This circuit board makes the 5 V, 3.3 V and -12 V of a server power supply from its 12 V. It hangs under a flat aluminium heat sink in the cage's roof. Design its outline and holes.

Datum: x forward from the sink's rear end, y from the middle.

- The sink runs from x = 0 to 49.5. Lands at y = 32.5 to 40 on both sides bear on the board.
- M3 threads in the sink: x = 3 and 33.5, y = ±35.5.
- Between the lands a thermal pad 64 mm wide covers x = 2 to 39.
- Seventeen 18 AWG wires are soldered in from below and leave toward the cage's open rear, which is at x = -8. Their solder ends must not touch the sink.
- 2,000 a year.

The sink settles the width: 80 mm brings the board's edges level with the outsides of the lands, so it is held flat along both sides. Forward it ends with the pad, at x = 39, because copper further forward would shed its heat only to the air.

The wires decide the other end. Their holes stand in one row at x = -2.5, behind the sink, so the solder ends on top have free air above them. The board runs on to x = -5, which leaves 1.8 mm outside the holes and 3 mm to the cage's end.

At 3.7 mm pitch, seventeen wires with 2.1 mm insulation lie side by side with 1.6 mm between them. Their holes are 1.4 mm. Four 3.2 mm holes take the M3 screws. The board is 1.6 mm FR4, routed with 1 mm corners.

CAD program (CadQuery, mm):

```python
"""Converter board, drawn upside down: z = 0 is the face toward the sink.

x runs rearward from the cage's mouth; the sink's rear end is at x = 392.
"""

import cadquery as cq

PCB = 1.6
WIRE_HOLE = 1.4  # for an 18 AWG wire
CONVERTER_X = (353, 397)
CONVERTER_W = 80
CONVERTER_SCREWS = [(x, y) for x in (358.5, 389) for y in (-35.5, 35.5)]
CONVERTER_WIRES = "rrrrrRYYKKKOoooob"
CONVERTER_PADS = [(394.5, 3.7 * (k - 8)) for k in range(len(CONVERTER_WIRES))]


def board_blank(x, width):
    return (
        cq.Workplane("XY")
        .center(sum(x) / 2, 0)
        .rect(x[1] - x[0], width)
        .extrude(PCB)
        .edges("|Z")
        .fillet(1)
    )


board = (
    board_blank(CONVERTER_X, CONVERTER_W)
    .faces(">Z")
    .workplane(origin=(0, 0, 0))
    .pushPoints(CONVERTER_SCREWS)
    .hole(3.2)
    .faces(">Z")
    .workplane(origin=(0, 0, 0))
    .pushPoints([(x, -y) for x, y in CONVERTER_PADS])
    .hole(WIRE_HOLE)
)

result = board
```
